A pallet shuttle lifts its load on two long beams, and each beam rides on two cams through bought cam followers. This part hangs one follower under the beam. The follower's axis runs along the beam, 26 mm below its underside. Its stud is M12 x 1.5 and 25 mm long, with a plain 12 mm shank for the first 12 mm. Measured from the plane where its collar seats, the beam has 9 mm holes at 17 and 45 mm, 32 mm to either side of the axis, and holes reamed to 8.04 mm, in which 8 mm dowels slide, at the same distances on the axis. The cam pushes with up to 4.2 kN, as much as 23° off vertical. A 45 mm collar turns on the camshaft, 62 mm below the beam, under the first 15 mm; its set screw stands 0.5 mm proud. A bulkhead stands 76 mm behind the seat plane. We need 600 a year.

The push is mostly upward, so the beam takes most of it. The roller runs just ahead of the seat plane, so the screws also have to keep the block's far end from dropping. A solid block milled from S235 does for this: 88 mm wide, 55 mm long and 37 mm high.

The height comes from the shaft collar, whose set screw comes up to 39 mm below the beam; 2 mm stays free. That leaves 5 mm of steel under the stud's bore. The bore is reamed for the plain shank and tapped behind it, to 28 mm from the face, so the stud cannot bottom.

Up to 1.6 kN of the push goes sideways. Two 8 mm dowels in the beam's reamed holes take it, and four M8 screws clamp the block. The dowel holes end 6 mm above the stud's bore. The width leaves 8 mm of metal outside the screw threads.

The model, in build123d:

```python
"""Roller block, as it hangs: X = 0 is the follower's axis, Y = 296 the plane where its collar seats, and Z = 142 the beam's underside."""

from typing import NamedTuple
from build123d import *

DECK = 165
LANE_PAIR = 327
DOWEL_D = 8
DOWEL_L = 24
STRIP_T = 4
STRIP_TOP = DECK + 1
BEAM_T = 20
BEAM_TOP = STRIP_TOP - STRIP_T
BEAM_LOW = BEAM_TOP - BEAM_T
CLUSTER_SCREWS = [(x, LANE_PAIR + y) for x in (-32, 32) for y in (-14, 14)]
CLUSTER_DOWELS = [(0, LANE_PAIR + y) for y in (-14, 14)]
LIFT_Z = 80
STRIP_CAM_R = 20
CAM_W = 20
CAM_ROLLER = dict(d=32, wide=14, stud=12, reach=25, shank=12, flange=18)  # KRV32
ROLLER_COLLAR = 1
STRIP_ROLLER_Z = LIFT_Z + STRIP_CAM_R + CAM_ROLLER["d"] / 2
STRIP_CAM_Y = 275  # the cam's near face, from the beam's middle
BLOCK_W, BLOCK_Y, BLOCK_LOW = 88, (STRIP_CAM_Y + CAM_W + ROLLER_COLLAR, 351), 105
PITCH = {3: 0.5, 4: 0.7, 5: 0.8, 6: 1, 8: 1.25, 10: 1.5, 12: 1.5, 16: 1.5}
CLEAR = {3: 3.4, 4: 4.5, 5: 5.5, 6: 6.6, 8: 9, 10: 11}
COUNTERBORE = {5: 10, 6: 11, 8: 14, 10: 17}
SUNK_HEAD = {5: 11.2, 6: 13.44, 8: 17.92}
LEAD_IN = 0.5
DOWN = (0, 0, -1)
AHEAD = (0, 1, 0)
HIGH = (Align.CENTER, Align.CENTER, Align.MAX)


class Holes(NamedTuple):
    """A pattern of like holes. kind: drill, clear, tap, ream, bore, seat, counterbore or countersink; d is the screw's size where one goes in."""

    kind: str
    d: float
    at: list
    way: tuple
    depth: float
    through: bool = True
    sunk: float = 0


def level(points, z):
    return [(x, y, z) for x, y in points]


def mouths(holes):
    return [Location(Plane(p, z_dir=-Vector(holes.way))) for p in holes.at]


def drill(table):
    """Cuts a table of holes into the part that is being built."""
    for h in table.values():
        r = (CLEAR[h.d] if h.kind in ("clear", "counterbore", "countersink") else h.d) / 2
        with Locations(*mouths(h)):
            Cylinder(r, h.depth, align=HIGH, mode=Mode.SUBTRACT)
            if h.kind == "tap" and not h.through:
                Cylinder(r - PITCH[h.d] / 2, h.depth + 2 * PITCH[h.d], align=HIGH, mode=Mode.SUBTRACT)
            if h.kind == "ream" and not h.through:
                Cylinder(r - 0.1, h.depth + 1, align=HIGH, mode=Mode.SUBTRACT)
            if h.kind == "counterbore":
                Cylinder(COUNTERBORE[h.d] / 2, h.sunk, align=HIGH, mode=Mode.SUBTRACT)
            if h.kind == "countersink":
                Cone(r, SUNK_HEAD[h.d] / 2, SUNK_HEAD[h.d] / 2 - r, align=HIGH, mode=Mode.SUBTRACT)
            if h.kind in ("seat", "ream"):
                Cone(r, r + LEAD_IN, LEAD_IN, align=HIGH, mode=Mode.SUBTRACT)


def window(x0, x1, y0, y1, r):
    """A rectangle with round corners, between its limits."""
    with BuildSketch(mode=Mode.PRIVATE) as s:
        with Locations(((x0 + x1) / 2, (y0 + y1) / 2)):
            if r:
                RectangleRounded(abs(x1 - x0), abs(y1 - y0), r)
            else:
                Rectangle(abs(x1 - x0), abs(y1 - y0))
    return s.sketch


def raise_from(sketch, z0, z1, mode=Mode.ADD):
    extrude(Pos(0, 0, z0) * sketch, amount=abs(z1 - z0), dir=(0, 0, 1 if z1 > z0 else -1), mode=mode)


BLOCK_HOLES = {"screws": Holes("tap", 8, level(CLUSTER_SCREWS, BEAM_LOW), DOWN, 16, False),
               "dowels": Holes("ream", DOWEL_D, level(CLUSTER_DOWELS, BEAM_LOW), DOWN, DOWEL_L / 2 + 1, False),
               "stud": Holes("tap", CAM_ROLLER["stud"], [(0, BLOCK_Y[0], STRIP_ROLLER_Z)], AHEAD, CAM_ROLLER["reach"] + 3, False),
               "shank": Holes("ream", CAM_ROLLER["stud"], [(0, BLOCK_Y[0], STRIP_ROLLER_Z)], AHEAD, CAM_ROLLER["shank"] + 1, False)}

with BuildPart() as block:
    raise_from(window(-BLOCK_W / 2, BLOCK_W / 2, *BLOCK_Y, 0), BLOCK_LOW, BEAM_LOW)
    drill(BLOCK_HOLES)

result = block.part
```
